Design the cover over the electronics at the nose of a spraying drone. Measure x forward from the drone's middle and height from the deck's top face.

- The deck runs from x = 212 to 420 and is 348 mm wide. Its front corners are cut from (380, 174) to (420, 40).
- M3 threads sit in the deck at (280, ±128) and (345, ±92).
- A 3 mm foam gasket on the deck must be squeezed to 2 mm.
- A separate window fills the nose below the cover. Its top edge climbs from height 2 at x = 330 to 28 at x = 368, but its thin tip is cut off at x = 333.5.
- Two satellite antennas with M12 studs stand at (354, ±136), seated at height 108.
- The tank behind starts at x = 210 and leans 11° forward.
- Units and leads inside reach height 38.

About 15 W of heat must escape, and 70 x 16 mm stick-on membranes must let the room breathe. Expect sun, pesticide and hosing. We build 300 a year.

Sun and weather point to ASA. Injection moulding gives the screw wells and antenna posts in one piece, though 300 a year repays the mould slowly.

The shell is 2.2 mm thick and its top stands 80 mm above the deck. The side walls lean 3° for release. The rear wall leans 14°, more than the tank, so the gap between them doesn't close toward the top.

Four drafted wells lead the M3 screws down from the top. Their floors stand on the deck while the rim stays 2 mm above it, so the screws can't crush the gasket beyond its 1 mm squeeze. But the wells stand open to the hose inside the gasket's ring, and a bare screw would let water through the 3.8 mm hole in its floor. So each screw has a rubber-faced washer under its head, 7 mm across on a floor 8 mm wide. Water left in a well must be blown out before its screw is loosened, or it runs inside.

At the nose the rim steps up along the window's edge and stays 1 mm above it. Edges that only butt wouldn't keep a hose out, and a window moulded slightly tall would hold the cover off the deck. The 1 mm takes a bead of neutral silicone, laid on the window's edge just before the cover goes on. The bead also fills the gap, 5 mm long and up to 3.4 mm high, at the window's cut-off tip. It must be cut whenever the cover comes off, and laid anew.

Two tapered posts carry the antennas at height 108, with 12.4 mm holes for their studs. Two 62 x 8 mm slots in the top let the room breathe, and each leaves 4 mm all round for its membrane to stick. They pass well under 1 W, so the heat must leave through the walls. Cover and window have about 0.12 m² and pass some 4 W/m²K, so at 30 K above the outside air they shed 0.12 x 4 x 30 = 14 W in the shade, and the metal deck takes the rest. Sun adds to this, so the temperature inside is still to be measured on a hot day.

The part in FreeCAD (millimetres):

```python
"""Front cover. x points forward from the drone's middle; z counts from the ground, so the deck's top face lies at z = 614."""

import FreeCAD as App
import Part
from FreeCAD import Vector
from math import atan2, cos, degrees, radians, sin, tan

UP, DOWN = Vector(0, 0, 1), Vector(0, 0, -1)
SIDES = (1, -1)
CLEAR = {3: 3.4, 4: 4.5, 5: 5.5, 6: 6.6}


def pair(x, y):
    return [(x, y), (x, -y)]


def polar(radius, angle):
    return radius * cos(radians(angle)), radius * sin(radians(angle))


ARM_Z = 582
RAIL_HEIGHT = 60
RAIL_OUT = 174
RAIL_TOP = ARM_Z + RAIL_HEIGHT / 2
DECK = 2
DECK_END = 420
DECK_CORNER, DECK_NOSE = (380, RAIL_OUT), (DECK_END, 40)
DECK_TOP = RAIL_TOP + DECK
CHEEK_BEARING = degrees(atan2(DECK_NOSE[0] - DECK_CORNER[0], DECK_CORNER[1] - DECK_NOSE[1]))
SHELL, WELL_DRAFT, GASKET, GASKET_SQUEEZE = 2.2, 1.1, 3, 1
RIM_Z, RIM_Y, RIM_X = DECK_TOP + GASKET - GASKET_SQUEEZE, RAIL_OUT - 0.5, DECK_END - 0.5
FRONT_TOP = 694
BROW_Z = 642
BROW_X = (330, 368)
BEAD = 1  # room for silicone between the window's edge and the cover's
FRONT_START = 218
FRONT_BLEND = 16
FRONT_FACETS = [((FRONT_START, 0, RIM_Z), 180, 14), ((300, RIM_Y, RIM_Z), 90, 3), ((300, 171, 664), 90, 50), ((300, 0, FRONT_TOP), 0, 90),
                ((338, 0, FRONT_TOP), 0, 68), ((338, 60, FRONT_TOP), CHEEK_BEARING, 65),
                ((RIM_X, 0, RIM_Z), 0, 3), ((RIM_X, DECK_NOSE[1], RIM_Z), CHEEK_BEARING, 3), ((300, 0, 580), 0, -90)]
COVER_SCREWS = pair(280, 128) + pair(345, 92)
ANTENNAS, ANTENNA_Z = pair(354, 136), 722
COVER_VENTS, VENT_SIZE = pair(294, 58), (62, 8)


def peg(at, z0, z1, d, draft=1):
    """A round boss or core pin, d across at z0, which narrows toward z1 by its draft."""
    far = d / 2 - abs(z1 - z0) * tan(radians(draft))
    return Part.makeCone(d / 2, far, abs(z1 - z0), Vector(*at, z0), UP if z1 > z0 else DOWN)


def blended(facets, radius, wall=0):
    """The body behind the facets, all edges blended; with a wall, the room inside it."""
    core = Part.makeBox(3000, 3000, 3000, Vector(-1500, -1500, -1500))
    for (x, y, z), bearing, slope in facets:
        for side in SIDES if bearing % 180 else (1,):
            normal = Vector(*polar(cos(radians(slope)), side * bearing), sin(radians(slope)))
            behind = Part.makeBox(10000, 10000, 10000, Vector(-5000, -5000, -10000))
            behind.Placement = App.Placement(Vector(x, side * y, z) - normal * radius, App.Rotation(UP, normal))
            core = core.common(behind)
    return core.Solids[0].makeOffsetShape(radius - wall, 0.0001, inter=True, join=0).Solids[0]


def screw_wells(cover, spots, rim, far, within, screw=3):
    """Wells that lead screws from a shell's outside to a floor at its rim."""
    way = 1 if far > rim else -1
    for at in spots:
        cover = cover.fuse(peg(at, rim, far, 2 * screw + 5.6, -WELL_DRAFT).common(within))
        cover = cover.cut(peg(at, rim + way * SHELL, far, 2 * screw + 2, -WELL_DRAFT))
        cover = cover.cut(Part.makeCylinder((CLEAR[screw] + 0.4) / 2, SHELL, Vector(*at, rim), Vector(0, 0, way)))
    return cover


def front_body(wall=0):
    body = blended(FRONT_FACETS, FRONT_BLEND, wall)
    for at in ANTENNAS:
        top = ANTENNA_Z - wall
        post = peg(at, 650, top, 52 - 2 * wall, 5)
        rim = [e for e in post.Edges if e.CenterOfMass.z > top - 1]
        body = body.fuse(post.makeFillet(4 - wall, rim))
    return body


def under_brow(lift=0):
    """All that lies under the front cover's rim, which steps up at the nose. Only the step is lifted: the rim behind it squeezes the gasket."""
    start = BROW_X[0] - lift * (BROW_X[1] - BROW_X[0]) / (BROW_Z - RIM_Z)
    points = [(100, 500), (520, 500), (520, BROW_Z + lift), (BROW_X[1], BROW_Z + lift), (start, RIM_Z), (100, RIM_Z), (100, 500)]
    profile = Part.Face(Part.makePolygon([Vector(x, -300, z) for x, z in points]))
    return profile.extrude(Vector(0, 600, 0))


def slot(x, y, z, length, width, height):
    """An upright slot with round ends, its length along x."""
    r = width / 2
    half = length / 2 - r
    a, b = Vector(x - half, y - r, z), Vector(x + half, y - r, z)
    c, d = Vector(x + half, y + r, z), Vector(x - half, y + r, z)
    outline = Part.Wire([
        Part.LineSegment(a, b).toShape(),
        Part.Arc(b, Vector(x + half + r, y, z), c).toShape(),
        Part.LineSegment(c, d).toShape(),
        Part.Arc(d, Vector(x - half - r, y, z), a).toShape(),
    ])
    return Part.Face(outline).extrude(Vector(0, 0, height))


cover = front_body().cut(front_body(SHELL))
cover = cover.cut(under_brow(BEAD))
cover = screw_wells(cover, COVER_SCREWS, DECK_TOP, FRONT_TOP + 2, front_body(SHELL / 2))  # a rubber-faced washer, 7 mm across, seals each screw
for x, y in COVER_VENTS:
    cover = cover.cut(slot(x, y, FRONT_TOP - 5, *VENT_SIZE, 6))
for at in ANTENNAS:
    cover = cover.cut(Part.makeCylinder(12.4 / 2, 4, Vector(*at, ANTENNA_Z), DOWN))

result = cover.removeSplitter()
Part.show(result)
```
